Please design the latching end of a crib's drop rail.

Datum: centre of the corner curve at the rail's mid-height, with the joint face through it. The middle line has 180 mm radius, the section is 20 x 35 mm with 6 mm corners. The straight rail tube, wall 1.5 mm, begins 26° round from the face and has a 4.2 mm rivet hole in its underside, 15 mm from its end. Its inner side holds a groove with a 5 mm cloth bead that must slide out for washing.

The bolt lies square to the face, 177.5 mm out and 10 mm below mid-height: nose 9 x 14 mm, tip 5.25 mm past the face, then a 7 x 16 mm spring on a 5 mm stem. A finger tab 9 mm long sits on the stem from 33 mm behind the tip and hangs 15 mm down; it draws 6.5 mm. The fixed socket has a hook, 18 to 34 mm below mid-height. It reaches past the face just inboard of the 177.5 mm line, and its tip slants out to 181.3 mm, 4.2 mm behind the face. The rail closes from outside, square to its length.

A person leaning on the rail puts up to 200 N on the bolt. Yearly: 50,000.

Glass-filled PA6, injection moulded, because one piece must guide a bolt, carry a tenon and look like the rail.

The bolt's line decides the inside. Cross walls stand where it needs them: a 3.8 mm end wall guides the nose, a 3 mm wall seats the spring, and a 2 mm wall stops the tab after its 6.5 mm. The pockets between them open downwards, so the spring and the tab go in from below and the finger reaches the tab there.

An ear just under 4 mm thick hangs to 34 mm below mid-height, outboard of the socket's hook. Once the rail is home the hook lies behind it, and the joint can neither spread nor roll.

A channel-shaped tenon goes 25 mm into the tube round its groove and takes one rivet from below. The bolt's 200 N acts 79 mm from the tenon's shoulder and stresses it with about 13 MPa when it presses down. When it pushes outwards, the channel bends on its weak side and sees about 60 MPa, still below the 100 MPa or so at which damp glass-filled PA6 breaks. A 24 x 7 mm window in the inner side lets the cloth's bead slide out. Side cores form the bores, channel and window.

CAD program (FreeCAD, mm):

```python
"""Far rail end."""

import math

import FreeCAD as App
import Part
from FreeCAD import Vector

WALL, DRAFT, FIT = 2.5, 1, 0.2
SLOPE = math.tan(math.radians(DRAFT))
RIVET_HOLE = 4.2
TUBE_WALL = 1.5
PLUG_WALL = 2.8
END_WALL = 4
GAP = 0.5
NOSE_D = 9
NOSE_L = 14
STEM_D = 5
BITE = 5
DRAW = 6.5
SPRING_L = 16
SEAT = 3
SPRING_END = NOSE_L + SPRING_L
KNOB_AT, PLAY = SPRING_END + SEAT, 0.3
TRIGGER_L = 9
RIM_R = 190
RIM = (20, 35, 6)
BEND_R = RIM_R - RIM[0] / 2
GROOVE_D = 6
TENON_L = 25
RIM_RIVET = 15
JOINT = 26
LATCH_X = 2.5 - BEND_R
LATCH_Z = -10
EAR_X = LATCH_X
EAR_Z = -34
EAR_TIP = 2


def drafted(w, h, r):
    """A rounded section for a mould that parts on its x axis."""
    x = w / 2 - h / 2 * SLOPE
    cx = x - r * math.tan(math.radians(45 - DRAFT / 2))
    cz = h / 2 - r
    tilt, middle = math.radians(DRAFT), math.radians(45 + DRAFT / 2)
    edges = []
    for i, j in ((1, 1), (-1, 1), (-1, -1), (1, -1)):
        parting = Vector(i * w / 2, 0, 0)
        side = Vector(i * (cx + r * math.cos(tilt)), 0, j * (cz + r * math.sin(tilt)))
        mid = Vector(i * (cx + r * math.cos(middle)), 0, j * (cz + r * math.sin(middle)))
        end = Vector(i * cx, 0, j * h / 2)
        if i == j:
            edges.append(Part.LineSegment(parting, side))
            edges.append(Part.Arc(side, mid, end))
            edges.append(Part.LineSegment(end, Vector(-i * cx, 0, j * h / 2)))
        else:
            edges.append(Part.Arc(end, mid, side))
            edges.append(Part.LineSegment(side, parting))
    section = Part.Face(Part.Wire([e.toShape() for e in edges]))
    return section.translated(Vector(-BEND_R, 0, 0))


def shrunk(size, wall):
    return size[0] - 2 * wall, size[1] - 2 * wall, max(size[2] - wall, 1)


def tapered(corners, z0, z1, taper):
    """A prism on a convex, counterclockwise outline that narrows from z0 to z1."""
    inset = abs(z1 - z0) * math.tan(math.radians(taper))
    base = [Vector(x, y, z0) for x, y in corners]
    tip = []
    for i, corner in enumerate(base):
        u = (corner - base[i - 1]).normalize()
        v = (base[(i + 1) % len(base)] - corner).normalize()
        tip.append(corner + (v - u) * (inset / u.cross(v).z) + Vector(0, 0, z1 - z0))
    outlines = [base, tip]
    for i in range(len(base)):
        outlines.append([base[i - 1], base[i], tip[i], tip[i - 1]])
    faces = [Part.Face(Part.makePolygon(o + o[:1])) for o in outlines]
    return Part.Solid(Part.Shell(faces))


def plunger_bores():
    """The guide holes of a plunger's nose and stem."""
    nose = Part.makeCylinder(NOSE_D / 2 + PLAY / 2, NOSE_L, LATCH, Vector(0, 1, 0))
    stem = Part.makeCylinder(STEM_D / 2 + PLAY / 2, KNOB_AT + 1, LATCH, Vector(0, 1, 0))
    return nose.fuse(stem)


def make_tenon():
    """A channel that plugs into the rim round its groove."""
    length = Vector(0, TENON_L, 0)
    x0 = PLUG_WALL + TUBE_WALL + FIT - BEND_R + RIM[0] / 2
    x1 = x0 - RIM[0]
    z0 = (RIM[1] - 2 * (TUBE_WALL + FIT + PLUG_WALL) + 0.5) / 2
    z1 = z0 - RIM[0] * SLOPE
    corners = [(x0, z0), (x0, -z0), (x1, -z1), (x1, z1), (x0, z0)]
    channel = Part.Face(Part.makePolygon([Vector(x, 0, z) for x, z in corners]))
    rivet = Part.makeCylinder(RIVET_HOLE / 2, 12, Vector(-BEND_R, RIM_RIVET, -RIM[1] / 2 - 6))
    tenon = drafted(*shrunk(RIM, TUBE_WALL + FIT)).extrude(length)
    tenon = tenon.cut(channel.extrude(length)).cut(rivet)
    return tenon.rotated(Vector(0, 0, 0), Vector(0, 0, 1), -JOINT)


LATCH = Vector(LATCH_X, -BITE - GAP / 2, LATCH_Z)


def joint_pocket(y0, y1=None):
    """A pocket from below, between two cross walls or, without y1, short of the tenon's shoulder."""
    x0, x1 = -RIM_R, 50 - RIM_R
    if y1 is None:
        angle = math.radians(JOINT)
        far0, far1 = [-x * math.tan(angle) - WALL / math.cos(angle) for x in (x0, x1)]
    else:
        far0 = far1 = y1
    bottom, height, taper = -RIM[1] / 2, RIM[1] - 3.5, 0.55
    inset = height * math.tan(math.radians(taper))
    outer, inner = RIM_R - WALL + 0.1, RIM_R - RIM[0] + WALL - 0.1
    block = tapered([(x0, y0), (x1, y0), (x1, far1), (x0, far0)], bottom, bottom + height, taper)
    return block.common(
        Part.makeCone(outer, outer - inset, height, Vector(0, 0, bottom))
    ).cut(
        Part.makeCone(inner, inner + inset, height, Vector(0, 0, bottom))
    )


BEVEL = (END_WALL - EAR_TIP) / math.tan(math.radians(JOINT))  # the ear's back lies along the way that the rail closes
EAR = [(GAP - RIM_R, GAP / 2), (EAR_X, GAP / 2), (EAR_X, EAR_TIP), (EAR_X - BEVEL, END_WALL), (GAP - RIM_R, END_WALL)]


def hanging(corners, top):
    """The ear; it keeps the rail from rolling and the joint from spreading."""
    return tapered(corners, top, EAR_Z, DRAFT / 2)


def welt_outlet(reach=30):
    """The window in a rail end through which the rail's welt slides out for washing."""
    w, h, r = 24, GROOVE_D + 1, 2
    spread = reach * SLOPE
    x, y = w / 2 - r, h / 2 - r

    # two crossing blocks, with a quarter cone in each corner
    corners = [(-w / 2, 0), (w / 2, 0), (w / 2 + spread, reach), (-w / 2 - spread, reach), (-w / 2, 0)]
    wide = Part.Face(Part.makePolygon([Vector(a, -y, b) for a, b in corners])).extrude(Vector(0, 2 * y, 0))
    corners = [(-h / 2, 0), (h / 2, 0), (h / 2 + spread, reach), (-h / 2 - spread, reach), (-h / 2, 0)]
    high = Part.Face(Part.makePolygon([Vector(-x, a, b) for a, b in corners])).extrude(Vector(2 * x, 0, 0))
    cones = [Part.makeCone(r, r + spread, reach, Vector(x, y, 0), Vector(0, 0, 1), 90)]
    cones += [c.mirror(Vector(0, 0, 0), Vector(1, 0, 0)) for c in cones]
    cones += [c.mirror(Vector(0, 0, 0), Vector(0, 1, 0)) for c in cones]

    window = wide.multiFuse([high] + cones).removeSplitter()
    window.Placement = App.Placement(Vector(-165, 66.5, 0), App.Rotation(Vector(1, 1, 1), 120))
    return window


def make_rail_end():
    seat, stop = LATCH.y + SPRING_END, LATCH.y + KNOB_AT + TRIGGER_L + DRAW
    end = drafted(*RIM).revolve(Vector(0, 0, 0), Vector(0, 0, -1), JOINT)
    end = end.cut(Part.makeBox(3 * RIM_R, GAP, 2 * RIM[1], Vector(-1.5 * RIM_R, -GAP / 2, -RIM[1])))
    for pocket in (
        joint_pocket(END_WALL, seat),
        joint_pocket(seat + SEAT - 0.1, stop + 0.1),
        joint_pocket(stop + 2),
    ):
        end = end.cut(pocket)
    end = end.fuse(make_tenon()).fuse(hanging(EAR, LATCH_Z))
    return end.cut(plunger_bores()).cut(welt_outlet()).removeSplitter()


rail_end = make_rail_end()

result = rail_end.mirror(Vector(0, 0, 0), Vector(0, 1, 0))
Part.show(result)
```
